Please design the outer shell of the right thigh for a patient simulator. Datum: hip centre; x toward the head, z to the front, mm.

- A steel bone runs down the middle. Two lugs with M4 threads face the back at x −200, z −71 and x −335, z −57.
- Above, the hip cap ends at x −100 as an oval 158 wide and 156 deep. The thigh turns ±40° against it.
- The knee axis lies across at x −440. An 8 mm thick shin bone and a thin lead swing back from straight to 110°. The shin shell's round mouth, 49 in inside radius, starts 28 below the axis and swings round the knee. Its back is cut away, down to 98 below the axis, so that it passes the back of the thigh.
- The knee's M8 bolt is adjusted from both sides.
- A filling panel, 83.4 × 37.4 with round ends, sits in front at x −172, with M4 screws 49 above and below its middle.

Learners grip and lift the 6.5 kg leg here. Trousers lie over it, so nothing may stand proud. We need 200 a year.

The shell has to be hollow, closed round the knee and firm under a hand. Rotational moulding in PVC gives that in one piece without a seam; the openings are routed afterwards. The wall is 5 mm.

The top edge lies at x −102, 2 mm short of the hip cap, so the two turn without rubbing. The thigh narrows toward the knee, so the shell slides onto the bone from that end.

The knee is a dome 54 mm deep. At the shin shell's mouth it is about 47 mm in radius, which leaves some 2 mm with the leg straight. At 110° the mouth's sides lie just above the axis, where the thigh is about 48 mm in half width, and the gap there falls to about 1 mm. A 26 mm slot runs from 44 mm below the axis in front, round the end, to 42 mm above it at the back, and lets the shin bone swing to 110°.

A 24 mm hole on each flank reaches the knee bolt. The panel's window is 84 × 38 mm, with a 5 mm hole for a threaded insert at each screw. The two bone screws are countersunk, so the trousers slide over them.

The model, in CadQuery:

```python
"""Right thigh shell."""

import math
import cadquery as cq

FAR = 1200  # beyond any piece
THIGH = 440
CLEAR = {3: 3.4, 4: 4.5, 5: 5.5, 8: 9}  # clearance holes
SEAM = {"shoulder": 80, "hip": 100}  # the twisting seam from the joint's centre
PIVOT_CAP = 24
# x, then the extents in y and z, then the exponent of the section's curve
ROWS = ((-THIGH - 54, -55, 55, -54, 54, 2), (-THIGH, -55, 55, -54, 54, 2), (-380, -59, 59, -57, 62, 2.1), (-280, -72, 72, -70, 75, 2.1),
        (-180, -78, 78, -77, 80, 2), (-100, -79, 79, -78, 78, 2), (-64, -79, 79, -78, 78, 2))
ENDS = (54, 30)  # lengths of the rounded ends
WALL = 5
COUNT = 28  # points around a section
STEP = 10  # distance between sections
INSERT = 5
PANEL = (84, 38)
PANEL_SCREWS = 49
FILL_PANEL_X = -172
LUGS = (-200, -335)
LAP = 0.5  # the cuts from front and back each pass the middle by this


def bisect(values, x):
    return sum(v <= x for v in values)


def blend(rows, x):
    """The row at x, on curves that pass through the given rows and never overshoot them."""
    k = min(max(bisect([r[0] for r in rows], x) - 1, 0), len(rows) - 2)

    def rate(j, i):
        near = rows[max(j - 1, 0):j + 2]
        p, q = [(b[i] - a[i]) / (b[0] - a[0]) for a, b in (near[:2], near[-2:])]
        return 2 * p * q / (p + q) if p * q > 0 else 0

    h = rows[k + 1][0] - rows[k][0]
    t = (x - rows[k][0]) / h
    return [(1 + 2 * t) * (1 - t) ** 2 * rows[k][i] + t * (1 - t) ** 2 * h * rate(k, i) + t * t * (3 - 2 * t) * rows[k + 1][i] + t * t * (t - 1) * h * rate(k + 1, i)
            for i in range(1, len(rows[0]))]


def section(x, angles):
    """Points of the form's surface at x, at degrees round from its front toward +y."""
    y0, y1, z0, z1, n = blend(ROWS, x)
    size = math.prod(math.sqrt(1 - (1 - gone / depth) ** 2) for depth, gone in zip(ENDS, (x - ROWS[0][0], ROWS[-1][0] - x)) if 0 < gone < depth)
    points = []
    for a in angles:
        c, s = math.cos(math.radians(a)), math.sin(math.radians(a))
        r = size / (abs(s) ** n + abs(c) ** n) ** (1 / n)
        points.append(cq.Vector(x, (y0 + y1 + (y1 - y0) * r * s) / 2, (z0 + z1 + (z1 - z0) * r * c) / 2))
    return points


def spot(x, angle=0):
    """A place on the front or back middle line of the surface, with z pointing out of it."""
    before, at, after = section(x, (angle - 0.1, angle, angle + 0.1))
    normal = (section(x + 0.1, [angle])[0] - section(x - 0.1, [angle])[0]).cross(after - before).normalized()
    return cq.Plane(at, (0, 1, 0), normal)


def hull(inset=0):
    """The solid of the form, lofted through even sections; inset moves its surface inward."""
    first, last = ROWS[0][0] + ENDS[0] / 250, ROWS[-1][0] - ENDS[1] / 250
    fine = [first + (last - first) * (1 - math.cos(math.pi * k / 200)) / 2 for k in range(201)]
    rims = [section(x, (0, 90, 180, 270)) for x in fine]
    run = [0]
    for a, b in zip(rims, rims[1:]):
        run.append(run[-1] + sum((p - q).Length for p, q in zip(a, b)) / 4)
    count = round(run[-1] / STEP)
    between = [(bisect(run, s) - 1, s) for s in (run[-1] * k / count for k in range(1, count))]
    stations = [first, *(fine[i] + (fine[i + 1] - fine[i]) * (s - run[i]) / (run[i + 1] - run[i]) for i, s in between), last]
    angles = [360 * k / COUNT - 180 for k in range(COUNT)]
    net = [section(x, angles) for x in stations]
    wires = []
    for i, ring in enumerate(net):
        before, after = net[max(i - 1, 0)], net[min(i + 1, count)]
        moved = [p - (after[k] - before[k]).cross(ring[(k + 1) % COUNT] - ring[k - 1]).normalized() * inset for k, p in enumerate(ring)]
        if i in (0, count):  # a closed end moves in
            x = stations[i] + inset * (-1 if i else 1)
            moved = [cq.Vector(x, p.y, p.z) for p in moved]
        wires.append(cq.Wire.assembleEdges([cq.Edge.makeSpline(moved, periodic=True, parameters=list(range(COUNT + 1)))]))
    return cq.Solid.makeLoft(wires)


def window(x0, x1, width, r, side):
    """A cutter for a rounded window, toward the front (1) or the back (-1)."""
    return (
        cq.Workplane("XY", origin=((x0 + x1) / 2, 0, -side * LAP))
        .rect(x1 - x0, width)
        .extrude(side * FAR)
        .edges("|Z")
        .fillet(r)
    )


part = cq.Workplane(obj=hull()).cut(cq.Workplane(obj=hull(WALL)))

# open top end, at the hip seam
top = -SEAM["hip"] - 2
part = part.cut(cq.Workplane("XY").box(100, 240, 240, centered=(False, True, True)).translate((top, 0, 0)))

# windows at the knee, and the fill panel's
part = part.cut(window(-THIGH - 80, -THIGH - 44, 26, 9, 1))
part = part.cut(cq.Workplane("XY", origin=(FILL_PANEL_X, 0, -LAP)).slot2D(*PANEL).extrude(FAR))
part = part.cut(window(-THIGH - 80, -THIGH + 42, 26, 9, -1))

# pivot holes
part = part.cut(cq.Workplane("XZ", origin=(-THIGH, 0, 0)).circle(PIVOT_CAP / 2).extrude(100, both=True))

# inserts for the fill panel's screws
for x in (-PANEL_SCREWS, PANEL_SCREWS):
    part = part.cut(
        cq.Workplane(spot(FILL_PANEL_X + x))
        .workplane(offset=2)
        .circle(INSERT / 2)
        .extrude(-(2 + WALL + INSERT / 4))
    )

# countersunk lug screws
screw = (
    cq.Workplane("XZ")
    .polyline([(0, -WALL - 1), (CLEAR[4] / 2, -WALL - 1), (CLEAR[4] / 2, -2.25), (6.5, 2), (0, 2)])
    .close()
    .revolve(360, (0, 0), (0, 1))
)  # for ISO 10642 M4
for x in LUGS:
    part = part.cut(cq.Workplane(obj=screw.val().moved(spot(x, 180).location)))

result = part
```
